- Closes the lowest part of a vehicle's front end, under a slot through which laser scanners look out.
- Stands on a floor plate whose top is 100 mm above the ground. The plate is 1,700 mm wide, with corners of 70 mm radius; the skirt's outside follows its edge.
- Behind it lies a folded 4 mm ledge. Its top is at 210 mm over the middle 1,400 mm of width, and at 156 mm outside that, where the scanners stand. Nothing may rise above the ledge.
- Each end meets a side panel 140 mm behind the front face, with a 1 mm seam.
- Knocks from carts; a rubber edge lower down takes collisions.
- 40 a year.

The shape is one strip wrapped round two corners, so I laser-cut it flat from 4 mm S235 and roll the corners. Forty a year rules out a press tool, and one piece avoids a weld on each visible corner.

The middle is 110 mm high, from the floor plate to the ledge's top at 210 mm. Outside the middle 1,400 mm it drops to 56 mm, level with the scanner shelves, so the sheet never stands in their view.

The outer radius is 70 mm, as on the floor plate. The flat blank is about 1,914 mm long: 1,560 straight, two quarter turns at a mean radius of 68, and 70 mm along each side. It is welded to floor plate and ledge, which stiffen both long edges.

The part in FreeCAD (millimetres):

```python
"""Front skirt."""

import FreeCAD as App
import Part
from FreeCAD import Vector

SIDES = (-1, 1)  # left and right
WIDTH, LENGTH, DECK_Z, CORNER_R = 1700, 2800, 500, 70
SKIN = 4
SKIRT_Z = 100  # the skins stand on the bottom plate
FRONT_SEAM_Y = 1260
LEDGE_X = 700  # the scanner notches lie outside of it
FRONT_SHELF_Z = 156
FRONT_LEDGE_Z = 210


def block(x, y, z):
    """A box between two values on each axis."""
    return Part.makeBox(abs(x[1] - x[0]), abs(y[1] - y[0]), abs(z[1] - z[0]),
                        Vector(min(x), min(y), min(z)))


def body_plan(z, grow=0):
    """The body's outline from above, grown or shrunk all round, as a solid between two heights."""
    x = WIDTH / 2 + grow
    y = LENGTH / 2 + grow
    body = block((-x, x), (-y, y), z)
    corners = [e for e in body.Edges if e.BoundBox.ZLength > 1]
    return body.makeFillet(CORNER_R + grow, corners)


def skin_wrap(x, y, z):
    """The part of the body's wall that lies within these limits."""
    wall = body_plan(z).cut(body_plan(z, -SKIN))
    return wall.common(block(x, y, z))


sheet = skin_wrap((-WIDTH, WIDTH), (FRONT_SEAM_Y, LENGTH), (SKIRT_Z, FRONT_LEDGE_Z))
for side in SIDES:
    sheet = sheet.cut(block((side * LEDGE_X, side * WIDTH), (0, LENGTH), (FRONT_SHELF_Z, DECK_Z)))

result = sheet
Part.show(result)
```
